- Spreads the light of a position lamp under a drone's rotor pod, so that it is seen from the side and from below.
- Datum: the lower edge of a flat on the pod's underside; x outward, z up. The flat rises 33° outward, and its wall is 1 mm thick.
- The window in it, seen from above, is a rounded wedge from x 1 to 13.3, widest at x 10.6 with 15.6 mm.
- The lens goes in from inside the pod. Three supports then come down on it with level ends: two pins 2 mm across at x 4.3, y ±5.1, z 5.96, and a bar at x 13.25 to 14.2, y ±2.2, z 11.6.
- The lamp's board spans x 6.7 to 13.1, with its underside at z 11.8.
- The ground is at z -14.4; the lens must not touch it.
- Grass, dust and knocks; 200,000 a year.

A clear part that hangs under a drone gets hit, so it is polycarbonate rather than a more brittle clear plastic.

It fills the window and bulges up to 5.8 mm below the flat in four rings of facets, which throw the light sideways as well as down. Its lowest point stays more than 11 mm off the ground. The inside is hollow, with walls mostly 1.2 to 1.7 mm thick and 2.2 mm at the low end of the bottom, so it sinks far less in the mould than a solid lens would, and it leaves the lamp room.

A flange 0.7 mm wide rests on the inside of the sloping wall and stops the lens from falling through. The supports end level while the flange slopes 33°, so each would touch at one edge only. Three level seats on the flange meet them flat, under about four fifths of each pin's end and two thirds of the bar's; the rest hangs over the flange's outer edge. The lens needs no glue or screw. The facets are cut in the mould, and the parting line slopes with the flange.

CAD program (build123d, mm):

```python
"""Foot lens, with x along the drone's arm from its pivot and z up from the ground: the brief's datum lies at x 48.3, z 14.4."""

import math
from build123d import *

WALL, DRAFT = 1, 1
CHIN_X = 48.3
CHIN_Z = 14.4
CHIN_SLOPE = 33
LENS = [(61.6, 0), (61.3, 3.1), (60.4, 5.8), (58.9, 7.8), (56.3, 6.6), (53.6, 5.6), (51.2, 4.2), (49.7, 2.1), (49.3, 0)]
LENS_RINGS = [(0.98, 0.6), (0.89, 2.7), (0.7, 4.6), (0.4, 5.8)]
LENS_FLANGE, LENS_FINGER, FINGER_D, LENS_STAY = 0.7, (52.6, 5.1), 2, (61.55, 62.5, 2.2)  # FINGER: a pin's x and y; STAY: the bar's x from, to, half width


def tan(degrees):
    return math.tan(math.radians(degrees))


def both_sides(half):
    """A whole outline from its +y half."""
    return [*half, *((p[0], -p[1], *p[2:]) for p in reversed(half) if p[1])]


def rectangle(x0, x1, y0, y1, r=0):
    return [(x0, y0, r), (x1, y0, r), (x1, y1, r), (x0, y1, r)]


def outline(corners, z=0, inset=0):
    """A closed wire at height z through corners (x, y, radius), drawn in by inset."""
    if sum(a[0] * b[1] - a[1] * b[0] for a, b in zip(corners, [*corners[1:], corners[0]])) < 0:
        corners = corners[::-1]
    points, bends = [Vector(c[0], c[1], z) for c in corners], []
    for i, point in enumerate(points):
        a, b = (point - points[i - 1]).normalized(), (points[(i + 1) % len(points)] - point).normalized()
        turn = math.atan2(a.cross(b).Z, a.dot(b))
        inward = (Vector(-a.Y, a.X) + Vector(-b.Y, b.X)).normalized()
        tip, side = point + inward * (inset / math.cos(turn / 2)), math.copysign(1, turn)
        r = max(corners[i][2] - side * inset, 0.2) if len(corners[i]) > 2 and corners[i][2] else 0
        reach = r * abs(math.tan(turn / 2))
        bends.append((tip - a * reach, tip + inward * (side * r * (1 / math.cos(turn / 2) - 1)), tip + b * reach, r))
    edges = []
    for (start, middle, end, r), following in zip(bends, [*bends[1:], bends[0]]):
        if r:
            edges.append(Edge.make_three_point_arc(start, middle, end))
        if (following[0] - end).length > 1e-5:
            edges.append(Edge.make_line(end, following[0]))
    return Wire(edges)


def stepped(corners, levels):
    """A solid through one outline at several (z, inset)."""
    return Solid.make_loft([outline(corners, z, inset) for z, inset in sorted(levels)], ruled=True)


def prism(corners, z0, z1, inset=0, draft=DRAFT):
    """The outline at z0, leaning in by its draft toward z1."""
    if not draft:
        return Solid.extrude(Face(outline(corners, z0, inset)), (0, 0, z1 - z0))
    return stepped(corners, [(z0, inset), (z1, inset + abs(z1 - z0) * tan(draft))])


def block(x0, x1, y0, y1, z0, z1, draft=0, r=0):
    return prism(rectangle(x0, x1, y0, y1, r), z0, z1, draft=draft)


def pair(shape):
    """A shape and its mirror image on the other side."""
    return [shape, shape.mirror(Plane.XZ)]


def over_chin(x, height):
    """The z at x that lies so far above the lens's flat."""
    return CHIN_Z + (x - CHIN_X) * tan(CHIN_SLOPE) + height


CHIN_WALL = WALL / math.cos(math.radians(CHIN_SLOPE))
LENS_TOP = CHIN_WALL + 1.2
FINGER_Z, STAY_Z = over_chin(LENS_FINGER[0] + FINGER_D / 2 + 0.2, LENS_TOP), over_chin(LENS_STAY[1], LENS_TOP)  # the lens's level seats


def lens_ring(size, height, inset=0):
    middle = (LENS[0][0] + LENS[-1][0]) / 2
    corners = [(middle + (x - middle) * size * (1 - inset / 6), y * size * (1 - inset / 6.5)) for x, y in both_sides(LENS)]
    return Wire.make_polygon([(x, y, over_chin(x, height)) for x, y in corners])


with BuildPart() as lens:
    add(Solid.make_loft([lens_ring(1, CHIN_WALL)] + [lens_ring(1, 0)] + [lens_ring(size, -depth) for size, depth in LENS_RINGS], ruled=True))
    add(Solid.make_loft([lens_ring(1, height, -LENS_FLANGE) for height in (CHIN_WALL, LENS_TOP)], ruled=True))
    # Three level seats on the flange, for the two pins and the bar that hold the lens down
    (x, y), reach, over_flange = LENS_FINGER, FINGER_D / 2 + 0.2, Solid.make_loft([lens_ring(1, height, 0.05 - LENS_FLANGE) for height in (LENS_TOP - 0.3, LENS_TOP + 2)], ruled=True)
    seats = pair(block(x - reach, x + reach + 0.3, y - 3, y + 3, 0, FINGER_Z)) + [block(LENS_STAY[0] - 0.3, LENS_STAY[1] + 1, -LENS_STAY[2] - 0.2, LENS_STAY[2] + 0.2, 0, STAY_Z)]
    add([seat & over_flange for seat in seats])
    add(Solid.make_loft([lens_ring(1, LENS_TOP + 2, 1.15)] + [lens_ring(size, 0.55 * depth ** 0.7 - depth, 1.35) for size, depth in LENS_RINGS], ruled=True), mode=Mode.SUBTRACT)

result = lens.part
```
